This shaft carries a crawler track's sprocket and takes its torque from a gearbox: 178 N m rated, 267 N m at peak, at up to 50 rpm, both ways. Positions count outward from the side plate's outer face. The gearbox's hollow shaft, 25 mm in bore with an 8 mm keyway, lies from −148 to −36 mm and must float. Two 6206 bearings (30 mm bore, inner-ring shoulder up to 40 mm) lie from −4 to 12 and from 36 to 52 mm, with a loose spacer between them. The sprocket's hub, 30 mm in bore with an 8 mm keyway, fills 52 to 122 mm and is held by an M12 bolt and washer. The track pulls with up to 2.9 kN at 84 mm. Seals keep slurry out. 400 shafts a year.

The thin end sets the strength. At 25 mm, with a keyseat 4 mm deep, I count only the 21 mm circle left under it: 267 N m gives 147 MPa. C45 stands that without hardening. The keys, 90 and 63 mm long, bear at 87 and 108 MPa.

The shaft is 268 mm long. A 38 mm collar ends at −4 mm and stops the inner bearing. Hub, bearings and spacer are drawn against it by the end bolt, because the shaft stops at 121 mm, 1 mm inside the hub. At the other end the collar begins 2 mm from the gearbox's hub, which leaves that free to float.

The bearing seats are 30.015 mm for a light press fit. Between them the shaft drops to 29.8 mm, so the inner bearing is pressed over the two seats only. The sprocket end is 29.98 mm and slides. After turning and keyseat milling, the seats are ground. The corners where the collar meets the 25 mm end and the inner bearing's seat have radii: 1 mm toward the gearbox, which leaves 1 mm of the 2 mm gap free, and 0.6 mm at the bearing, whose ring clears 1 mm. A sharp corner would more than double the 87 MPa that the peak torque puts on the full 25 mm section, where a crack could then start, and no grinding wheel cuts one. The 1 mm radius holds the rise to about 1.8 times, or 157 MPa; C45 yields in shear at some 175 MPa.

The part in build123d (millimetres):

```python
"""Drive shaft."""

import math
from collections import namedtuple
from build123d import *

PITCH = {3: 0.5, 4: 0.7, 5: 0.8, 6: 1, 8: 1.25, 10: 1.5, 12: 1.75, 16: 2, 20: 2.5}
KEY = {8: (7, 4, 3.3), 12: (8, 5, 3.3), 14: (9, 5.5, 3.8)}  # DIN 6885: height, depth in the shaft, depth in the hub
Bearing = namedtuple("Bearing", "bore outside width land")
drive_bearing = Bearing(30, 62, 16, 40.2)  # 6206
tight = 0.015  # interference of a pressed bearing ring (m5); shoulders and end screws locate it
slip = 0.02  # play of a ring or hub that is pushed on by hand
side_t = 10
hull_x = 182  # inside of a side plate
side_x = hull_x + side_t
drive_span = 24
drive_outer = 52
drive_inner = drive_outer - drive_span - 2 * drive_bearing.width
sprocket_hub_end = 122
gear_bore = 25
gear_out = 82
gear_hub_w = 112
gear_float = 2
gear_x = hull_x - gear_out
Key = namedtuple("Key", "width length z shaft_d")
gear_middle = gear_x - side_x
gear_from, gear_to = gear_middle - gear_hub_w / 2, gear_middle + gear_hub_w / 2
gear_key = Key(8, 90, gear_middle + 4, gear_bore)
sprocket_key = Key(8, 63, 86, drive_bearing.bore)


def corner(a, b, c, radius):
    """Start, middle and end of the arc that rounds the corner b."""
    u, v = (a - b).normalized(), (c - b).normalized()
    half = math.radians(u.get_angle(v)) / 2
    run = radius / math.tan(half)
    return [b + u * run, b + (u + v).normalized() * (radius / math.sin(half) - radius), b + v * run]


def outline(corners):
    """A flat face through corners (u, v); a third number rounds that corner."""
    area = sum(a[0] * b[1] - a[1] * b[0] for a, b in zip(corners, [*corners[1:], corners[0]]))
    corners = corners if area > 0 else corners[::-1]
    p = [Vector(*c[:2]) for c in corners]
    turns = [corner(p[i - 1], p[i], p[(i + 1) % len(p)], c[2]) if len(c) > 2 else [p[i]] for i, c in enumerate(corners)]
    edges = []
    for this, following in zip(turns, turns[1:] + turns[:1]):
        if len(this) == 3:
            edges.append(Edge.make_three_point_arc(*this))
        if (this[-1] - following[0]).length > 1e-6:
            edges.append(Edge.make_line(this[-1], following[0]))
    return Face(Wire(edges))


def spun(section):
    """The half section (r, z) of a round piece, ready to be revolved."""
    return Plane.XZ * outline(section)


def tapped_end(d, depth, z, way):
    """Section of a blind tapped hole in the end face at z, from its point to its mouth; way is out of the face."""
    core, floor = (d - PITCH[d]) / 2, depth + 3 * PITCH[d]
    return [(0, z - way * (floor + 0.6 * core)), (core, z - way * floor), (core, z - way * depth), (d / 2, z - way * depth), (d / 2, z)]


def key_plane(key):
    """The floor of a keyseat on the +x side of a shaft along z."""
    return Plane((key.shaft_d / 2 - KEY[key.width][1], 0, key.z), x_dir=(0, 0, 1), z_dir=(1, 0, 0))


def key_outline(key):
    return outline([(u, v, key.width / 2) for u, v in ((-key.length / 2, -key.width / 2), (key.length / 2, -key.width / 2), (key.length / 2, key.width / 2), (-key.length / 2, key.width / 2))])


def keyseat(key):
    extrude(key_plane(key) * key_outline(key), 10, mode=Mode.SUBTRACT)


drive_between = (drive_inner + drive_bearing.width, drive_outer - drive_bearing.width)
drive_journal_r, drive_end_r, drive_tail_r, drive_relief_r = (drive_bearing.bore + tight) / 2, (drive_bearing.bore - slip) / 2, (gear_bore - slip) / 2, drive_bearing.bore / 2 - 0.1
drive_tail, drive_collar = gear_from + 1, gear_to + gear_float
drive_shaft_section = [
    (0, drive_tail), (drive_tail_r - 1, drive_tail), (drive_tail_r, drive_tail + 1), (drive_tail_r, drive_collar, 1), (18, drive_collar), (19, drive_collar + 1), (19, drive_inner),
    (drive_journal_r, drive_inner, 0.6), (drive_journal_r, drive_outer - 0.5),  # the bearing's ring clears this radius
    (drive_end_r, drive_outer), (drive_end_r, sprocket_hub_end - 2), (drive_end_r - 1, sprocket_hub_end - 1), *tapped_end(12, 25, sprocket_hub_end - 1, 1)[::-1]]
drive_relief = (drive_between[0] + 2, drive_between[1] - 2)  # the inner bearing is pressed over the two seats only; the spacer sits on the seats' ends

with BuildPart() as part:
    revolve(spun(drive_shaft_section), Axis.Z)
    revolve(spun([(r, z) for r, ends in ((drive_relief_r, drive_relief), (19, drive_relief[::-1])) for z in ends]), Axis.Z, mode=Mode.SUBTRACT)
    keyseat(gear_key)
    keyseat(sprocket_key)

result = part.part
```
